A small motor drives a toy aircraft's rotor through one gear stage, and this is the driving gear. Heights are from the free end of the motor's shaft, which points down.

- Shaft: plain, ground, 1 mm. It has no flat or knurl.
- The motor's nose is 2.3 mm up the shaft. A floor lies 0.6 mm beyond its end.
- Mating gear: acetal, 63 teeth, module 0.3, 20°, profile shift −0.4, teeth thinned by 0.1 mm for the pair's backlash, 1.8 mm wide, centres 10.8 mm. Its lower face moves between 0.2 below the shaft's end and 0.05 above.
- Ratio 7 to 1.
- Up to 35,000 rpm and 1.4 mN m, in one direction.
- Dry, without grease. 400,000 a year.

Seven to one against 63 teeth gives nine. So few teeth have weak roots, so a profile shift of +0.4 thickens them; it matches the large gear's −0.4 and keeps the centres at 10.8 mm.

The tooth load is 1.4 mN m / 1.35 mm, about 1 N. Over 1.8 mm of face, with a form factor of about 0.3, that is some 6 MPa, which moulded nylon carries. Nylon also runs well dry on acetal, and stretches over a press fit without cracking easily.

Grip alone passes the torque. The bore is 0.95 mm, held to +0.025 / −0.035, so it is always 0.025 to 0.085 mm tight. That band is narrow for a moulding and needs watching.

A width of 2.1 mm covers the gear fully when lift has raised it, and stays 0.2 mm short of the motor's nose. The gate is on the lower face, where its stub has room.

The model, in FreeCAD:

```python
"""Pinion. It is pressed on the motor's plain shaft, and its grip alone carries the torque."""

import math
import FreeCAD as App
import Part
from FreeCAD import Vector

MODULE = 0.3
PINION_TEETH = 9
SHIFT = 0.4
ADDENDUM = 0.95
DEDENDUM = 1.35
PINION_W = 2.1
PINION_BORE = 0.95
SIDES = (1, -1)


def gear_outline(teeth, shift, backlash=0):
    """Involute teeth of 20 degrees, with one tooth on +x. The pair stays in mesh with its centres 0.1 off either way."""
    pitch_r, pressure = MODULE * teeth / 2, math.radians(20)
    base_r, tip_r, root_r = pitch_r * math.cos(pressure), pitch_r + MODULE * (ADDENDUM + shift), pitch_r + MODULE * (shift - DEDENDUM)
    thick = MODULE * (math.pi / 2 + 2 * shift * math.tan(pressure)) - backlash
    involute = lambda angle: math.tan(angle) - angle
    half = lambda r: thick / (2 * pitch_r) + involute(pressure) - involute(math.acos(min(base_r / r, 1)))
    polar = lambda r, angle: Vector(r * math.cos(angle), r * math.sin(angle), 0)
    start, step, edges = max(base_r, root_r), 2 * math.pi / teeth, []
    for k in range(teeth):
        left, right = [[polar(r, k * step + side * half(r)) for r in (start, (start + tip_r) / 2, tip_r)] for side in SIDES]
        if root_r < base_r:
            edges.append(Part.LineSegment(polar(root_r, k * step - half(base_r)), right[0]).toShape())
        edges.append(Part.Arc(*right).toShape())
        edges.append(Part.LineSegment(right[2], left[2]).toShape())
        edges.append(Part.Arc(left[2], left[1], left[0]).toShape())
        if root_r < base_r:
            edges.append(Part.LineSegment(left[0], polar(root_r, k * step + half(base_r))).toShape())
        edges.append(Part.LineSegment(polar(root_r, k * step + half(start)), polar(root_r, (k + 1) * step - half(start))).toShape())
    return Part.Face(Part.Wire(edges))


pinion = gear_outline(PINION_TEETH, SHIFT).extrude(Vector(0, 0, PINION_W))
pinion = pinion.cut(Part.makeCylinder(PINION_BORE / 2, PINION_W))

result = pinion
Part.show(result)
```
